In a toy's solar drive, this compound gear passes the motion from one stage to the next, at about 700 rpm. Teeth: module 0.3, 20°.

Positions along its fixed 0.9 mm steel pin, from the face of the left thrust rib:
- Right thrust rib: 7.45 mm.
- Driving pinion: 10 teeth, profile shift +0.4, 6.9 mm away, in reach up to 3.85 mm.
- Driven wheel: 36 teeth, profile shift −0.4, 6.9 mm away, teeth from 4.25 to 6.65 mm.
- The driven wheel's 2 mm axle runs on past the whole gear.

Needs:
- Reduce 3.6:1 at the driving pinion, and 3.6:1 again at the driven wheel.
- Carry 0.74 mN·m at stall.
- Run dry with very little friction, as the motor gives only 0.04 W.
- The large teeth must not rub on the ribs.
- 400,000 a year.

Friction matters more than strength here. At stall the small teeth carry 0.74 mN·m / 1.5 mm = 0.5 N. Over a 2.4 mm face, with a form factor of 0.25, that is under 3 MPa. Acetal runs dry on steel and moulds fine teeth, so both gears are one acetal moulding.

The centre distances fix 36 teeth for the large gear and 10 for the small one. Shifting the small gear out by 0.4 strengthens its teeth and leaves about 0.7 mm of plastic round the bore. The large gear's tips pass the neighbouring axle by 0.3 mm.

The large gear is 2.7 mm wide and the small one runs on to 6.6 mm, so both meshes stay covered through the 0.6 mm of end float. A hub 2.2 mm across and 0.25 mm high on the back touches the rib instead of the teeth, at a small radius. The bore is 0.95 mm, for 0.05 mm of play.

CAD program (CadQuery, mm):

```python
"""Second gear.

z runs along the pin from left to right. z = 0 is the back of the large teeth, 0.55 mm from the left thrust rib at mid-float.
"""

import math
import cadquery as cq

MODULE, PRESSURE_ANGLE, SHIFT, DEDENDUM, BACKLASH = 0.3, 20, 0.4, 1.35, 0.04  # pinions are shifted out and wheels in
SECOND_TEETH = 10
WHEEL_TEETH = 36
SECOND_FACE = 2.7
SECOND_L = 6.6
THRUST_D, THRUST_L = 2.2, 0.25  # a hub on the back keeps the large teeth off the left thrust rib
GEAR_PIN_D = 0.9
PIN_PLAY = 0.05


def gear_outline(teeth, shift):
    """Involute teeth, the first on +x."""
    pitch_r, angle = MODULE * teeth / 2, math.radians(PRESSURE_ANGLE)
    base_r, root_r = pitch_r * math.cos(angle), pitch_r + MODULE * (shift - DEDENDUM)
    tip_r = pitch_r + MODULE * (shift + (0.8 if shift > 0 else 1))  # a pinion's tips are cut back to keep a land
    mid_r, step = (base_r + tip_r) / 2, 2 * math.pi / teeth

    def involute(r):
        a = math.acos(min(base_r / r, 1))
        return math.tan(a) - a

    def half(r):
        pitch_half = (MODULE * (math.pi / 2 + 2 * shift * math.tan(angle)) - BACKLASH) / (2 * pitch_r)
        return pitch_half + involute(pitch_r) - involute(r)

    def polar(r, a):
        return (r * math.cos(a), r * math.sin(a))

    outline = cq.Workplane("XY").moveTo(*polar(root_r, -half(base_r)))
    for k in range(teeth):
        a = k * step
        if k:
            outline = outline.lineTo(*polar(root_r, a - half(base_r)))
        outline = (
            outline.lineTo(*polar(base_r, a - half(base_r)))
            .threePointArc(polar(mid_r, a - half(mid_r)), polar(tip_r, a - half(tip_r)))
            .lineTo(*polar(tip_r, a + half(tip_r)))
            .threePointArc(polar(mid_r, a + half(mid_r)), polar(base_r, a + half(base_r)))
            .lineTo(*polar(root_r, a + half(base_r)))
        )
    return outline.close()


hole_d = GEAR_PIN_D + PIN_PLAY

wheel = gear_outline(WHEEL_TEETH, -SHIFT).extrude(SECOND_FACE)
pinion = gear_outline(SECOND_TEETH, SHIFT).extrude(SECOND_L)
thrust_hub = cq.Workplane("XY").circle(THRUST_D / 2).extrude(-THRUST_L)

result = (
    wheel.union(pinion)
    .union(thrust_hub)
    .faces(">Z")
    .workplane(origin=(0, 0, 0))
    .cskHole(hole_d, hole_d + 2 * 0.2, 90)
)
```
